Design the block that holds one end of a wheel axle under a rail trolley's floor. Take the axle's centre as the datum. The underside of the 5 mm steel floor plate is 51 mm above it. The block carries a 2202 self-aligning bearing, 15 × 35 × 14 mm with an inner ring 20.4 mm across, whose outboard face is the second datum. A roller's hub pushes on the inner ring from outboard, and the roller's 64 mm rim starts 8 mm beyond that face. Inboard, 60 mm is free. The 15 mm axle passes right through and slopes about 1° under load. In the worst case, with the trolley on two rollers, the axle pushes up with about 1,400 N. The air is warm and humid. We need 40 a year.

The load pushes upward, into the floor plate, so the metal belongs above the bearing. There are 33.5 mm of it there and only 6.5 mm below, where the block just has to hold the bearing in.

I mill it from 6061 and anodise it with the seat masked. It is 60 mm long and 40 mm wide, which gives a broad foot against the plate. Two M6 threads, 36 mm apart and 18 mm deep, enter from the top face and end well above the bearing.

The seat is 34.98 mm across for a light press, 14 mm deep, with a 0.3 mm lead-in. It opens outboard, so the bearing goes in from the roller's side and sits flush. Behind it the hole narrows to 25 mm. That leaves a 5 mm shoulder for the outer ring, clears the 20.4 mm inner ring, and gives the sloping axle 5 mm all round. The lower corners are rounded to 6 mm.

The model, in build123d:

```python
"""Axle block. The axle runs along z; the face at +x bears on the floor plate."""

from typing import NamedTuple
from build123d import *

BELLY = 280
FLOOR_T = 5
UNDER = BELLY - FLOOR_T
AXLE_D, AXLE_Z = 15, 224
BLOCK_W = 40
BLOCK_L = 60
BLOCK_DROP = 24
PRESS = 0.02
X = Vector(1, 0, 0)
Z = Vector(0, 0, 1)
CUT = Mode.SUBTRACT
PITCH = {2: 0.4, 3: 0.5, 4: 0.7, 5: 0.8, 6: 1, 8: 1.25, 10: 1.5, 16: 1, 22: 1.5}
POINT = 0.3  # length of a drill's point, in diameters


class Bore(NamedTuple):
    """A hole from the point 'at' on a face, at full diameter to 'depth'."""

    at: Vector
    along: Vector
    d: float
    depth: float
    kind: str = "plain"  # plain, reamed, flat (a counterbore), tapped or sunk
    thread: float = 0
    m: float = 0


def plain(at, along, d, depth, kind="plain"):
    return Bore(Vector(at), along, d, depth, kind)


def tapped(at, along, m, thread):
    return Bore(Vector(at), along, round(m - PITCH[m] + 0.01, 1), thread + 2 * PITCH[m], "tapped", thread, m)


def spot(at, up=Z, x=None):
    return Plane(origin=Vector(at), x_dir=x, z_dir=up).location


def half_section(points):
    """The sketch of a round piece, from (radius, z) corners."""
    with BuildSketch(Plane.XZ) as section:
        Polygon(*points, align=None)
    return section.sketch


def rounded(*corners):
    """A flat outline from corners (x, y) or (x, y, radius)."""
    with BuildSketch() as outline:
        Polygon(*[c[:2] for c in corners], align=None)
        for x, y, radius in (c for c in corners if len(c) > 2):
            fillet(outline.vertices().sort_by_distance((x, y, 0))[0], radius)
    face = outline.sketch.face()
    return face if face.normal_at().Z > 0 else -face


def drill(bores):
    """Cuts the holes into the piece that is being built. Threads are plain, at their major diameter."""
    cutters = []
    for b in bores:
        r = b.d / 2
        mouth = {"tapped": [(b.m / 2, -0.6), (b.m / 2, b.thread), (r, b.thread)], "sunk": [(1.12 * b.m, -0.6), (1.12 * b.m, 0), (r, 1.12 * b.m - r)]}.get(b.kind, [(r, -0.6)])
        corners = [(0, -0.6), *mouth, (r, b.depth), (0, b.depth + POINT * b.d * (b.kind != "flat"))]
        cutters.append(spot(b.at, b.along) * Solid.revolve(Face(Wire.make_polygon([(u, 0, v) for u, v in corners])), 360, Axis.Z))
    if cutters:
        add(cutters, mode=CUT)


AXLE_BEARING = (2202, AXLE_D, 35, 14, 20.4)  # self-aligning to 1.5 degrees; the loaded axle slopes 1 degree in it
AXLE_BLOCK_H = UNDER - AXLE_Z
AXLE_BLOCK_TAPS = [tapped((AXLE_BLOCK_H, y, -BLOCK_W / 2), -X, 6, 18) for y in (-18, 18)]
AXLE_BLOCK_HOLE = plain((0, 0, 0), -Z, 25, BLOCK_W)


def axle_block_outline():
    return rounded((-BLOCK_DROP, -BLOCK_L / 2, 6), (AXLE_BLOCK_H, -BLOCK_L / 2), (AXLE_BLOCK_H, BLOCK_L / 2), (-BLOCK_DROP, BLOCK_L / 2, 6))


with BuildPart() as piece:
    extrude(axle_block_outline(), BLOCK_W, dir=-Z)
    seat, depth = (AXLE_BEARING[2] - PRESS) / 2, AXLE_BEARING[3]
    revolve(half_section([(0, 0), (seat + 0.3, 0), (seat, -0.3), (seat, -depth), (0, -depth)]), Axis.Z, mode=CUT)
    drill([AXLE_BLOCK_HOLE, *AXLE_BLOCK_TAPS])

result = piece.part
```
